A floor that carries a downward-looking camera, or another payload up to 2.5 kg, inside a drone.
- Heights are from the ground, y from the rotor centre. Underside at z 150.
- It rests in the windows, 148 wide, of two 3 mm frames at y -56 and -290. A half frame at y -128 supports it from below.
- A battery tray's tab, 60 wide, enters at the same level through the front frame and ends at y -59.5.
- Four vibration isolators stand on top, at ±50 by ±50 around the point x 0, y -190. Each has an M3 stud 4.5 long, screwed in from above.
- The lens, 52 across, hangs through the floor at the same point and sways.
- Worst load: 2.5 kg at 3.5 g, or 86 N over the four isolators.
- Yearly need: 100.

At 21.5 N per isolator, a 3 mm plywood sheet cut by laser is enough. It is 138 wide and 237 long, so it reaches through both frames and has 5 mm at each side in their windows.

The studs are only 4.5 long and are screwed in from above, so the floor has 4 mm holes for tee nuts. The camera opening is 84 x 100 with round corners. A 52 mm lens has 16 mm to sway at each side, and almost 11 mm of wood stays between opening and holes.

Beside the opening each strip is 27 wide. Between the supports at y -128 and -290 it sees about 820 N mm, which at a hole gives 820/34.5 = 24 MPa. Three-ply birch bears about 65 MPa along its face grain but only about 10 MPa across it, so the floor must be cut with the face grain along y.

A notch 62 wide and 7 deep clears the tray's tab. Two more openings save weight, placed so that a full-width band remains over the half frame.

The model, in FreeCAD:

```python
"""Payload floor. z = 0 is its underside, 150 above the ground."""

import FreeCAD as App
import Part
from FreeCAD import Vector

PLY = 3
TEE_NUT = (4, 10, 0.8)
MAIN_FRAME = -56
WING_FRAME = -290
BAY_HALF = 80
TRAY_TAB = 30
CAMERA_Y = -190
DAMPER_AT = 50


def corners(x, y):
    return [(i * x, j * y) for i in (1, -1) for j in (1, -1)]


def plate(length, width, y, radius=0):
    box = Part.makeBox(length, width, PLY, Vector(-length / 2, y - width / 2, 0))
    if radius:
        upright = [e for e in box.Edges if e.BoundBox.ZLength > PLY / 2]
        box = box.makeFillet(radius, upright)
    return box


def slot(length, width, y):
    r = width / 2
    x = length / 2 - r
    a, b = Vector(-x, y - r, 0), Vector(x, y - r, 0)
    c, d = Vector(x, y + r, 0), Vector(-x, y + r, 0)
    wire = Part.Wire([
        Part.LineSegment(a, b).toShape(),
        Part.Arc(b, Vector(x + r, y, 0), c).toShape(),
        Part.LineSegment(c, d).toShape(),
        Part.Arc(d, Vector(-x - r, y, 0), a).toShape(),
    ])
    return Part.Face(wire).extrude(Vector(0, 0, PLY))


rear, front = WING_FRAME - PLY / 2, MAIN_FRAME + PLY / 2
floor = plate(2 * (BAY_HALF - 11), front - rear, (rear + front) / 2)
floor = floor.cut(plate(2 * TRAY_TAB + 2, 14, front))
floor = floor.cut(plate(84, 100, CAMERA_Y, 16))
for x, y in corners(DAMPER_AT, DAMPER_AT):
    floor = floor.cut(Part.makeCylinder(TEE_NUT[0] / 2, PLY, Vector(x, CAMERA_Y + y, 0)))
floor = floor.cut(plate(100, 44, -95, 12))
floor = floor.cut(slot(100, 22, -268))

result = floor
Part.show(result)
```
